On a vacuum gripper for boards, a suction bar hangs straight below an aluminium rail. The bracket between them is wanted, 400 a year.

Heights are down from the rail's top, lengths along the rail from the tool's axis.
1. The rail's side is flat, 80 mm high, with T-slots for M8 screws at 20 and 60 mm down. It is free from 95 mm behind the axis to 60 mm ahead, but for two M10 screw heads, 16 mm across, that hang beside it down to 10 mm. They stand 40 mm behind and 40 mm ahead of the axis, with their middles 9 mm out from the rail's side.
2. The suction bar has two M8 threads, 169 mm down, at 42 and 4 mm behind the axis. Its side lies in the same plane as the rail's.
3. The bar's foam touches the board at 195 mm down. Nothing else may reach that level.
4. The bar's load acts 126 mm ahead of the axis: 300 N up or down, with shocks. Dragging adds 100 N sideways at the foam.
5. Keep it light; the arm swings it all day.

Rail and suction bar share one plane, so a flat plate joins them without a bend. It is cut by laser from 10 mm 6061-T6, tumbled and anodised.

The load hangs well ahead of the bar's screws and twists the plate in its own plane: 300 N x 149 mm = 45 N m. On two screws 38 mm apart that is 1.2 kN each. The load itself adds 150 N per screw, so the front one carries 1.3 kN, which a tight M8 holds by friction. At the rail, four screws spread over 90 x 40 mm share the twist, so the plate is 130 mm wide there. It tapers to 70 mm at the foot, where only the bar's two screws need metal.

Sideways drag bends the plate the weak way. With 100 N acting 135 mm below the lower slot, a plate about 100 mm wide and 10 mm thick bends some 0.15 mm. The drag also acts 149 mm ahead of the bar's screws: 100 N x 149 mm = 15 N m, which twists the plate some 0.1 degrees and moves the bar's middle another 0.3 mm. The foam takes up the 0.45 mm. The foot ends at 190 mm, 5 mm above the board. The top edge lies at 11 mm, 1 mm below the M10 heads; it covers their sockets, so they are tightened before the rail goes on.

The model, in FreeCAD:

```python
"""Side bracket, drawn lying flat: x runs along the rail from the tool's axis, y up from the rail's top."""

import math

import FreeCAD as App
import Part
from FreeCAD import Vector

CLEAR = {3: 3.4, 4: 4.5, 5: 5.5, 6: 6.6, 8: 9, 10: 11, 12: 13.5, 16: 17.5, 24: 26}
RAIL_H = 80
TIE_T = 10
GRIP_Z = -195
SIDE_BAR_SIDE = 44
SIDE_BAR_SCREW_X = (-42, -4)
BRACKET_SCREW_X = (-66, 24)
BRACKET = [(-86, -11, 4), (44, -11, 4), (44, -84, 30), (12, -190, 8), (-58, -190, 8), (-86, -84, 30)]
Z = Vector(0, 0, 1)


def drawn(points):
    """A polygon; a third number rounds that corner."""
    corners = [Vector(p[0], p[1], 0) for p in points]
    arcs = []
    for i, corner in enumerate(corners):
        r = points[i][2]
        before = (corners[i - 1] - corner).normalize()
        after = (corners[(i + 1) % len(corners)] - corner).normalize()
        half = before.getAngle(after) / 2
        reach = r / math.tan(half)
        middle = corner + (before + after).normalize() * (r / math.sin(half) - r)
        arcs.append((corner + before * reach, middle, corner + after * reach))
    edges = []
    for i, (start, middle, end) in enumerate(arcs):
        edges.append(Part.Arc(start, middle, end).toShape())
        edges.append(Part.LineSegment(end, arcs[(i + 1) % len(arcs)][0]).toShape())
    return Part.Face(Part.Wire(edges))


SIDE_SLOT_Z, SIDE_BAR_Z = (-RAIL_H / 4, -3 * RAIL_H / 4), GRIP_Z + SIDE_BAR_SIDE / 2 + 4
BRACKET_HOLES, SIDE_BAR_HOLES = [(x, z) for x in BRACKET_SCREW_X for z in SIDE_SLOT_Z], [(x, SIDE_BAR_Z) for x in SIDE_BAR_SCREW_X]
holes = BRACKET_HOLES + SIDE_BAR_HOLES

plate = drawn(BRACKET).extrude(Z * TIE_T)
plate = plate.cut([Part.makeCylinder(CLEAR[8] / 2, TIE_T, Vector(x, y, 0)) for x, y in holes])

result = plate
Part.show(result)
```
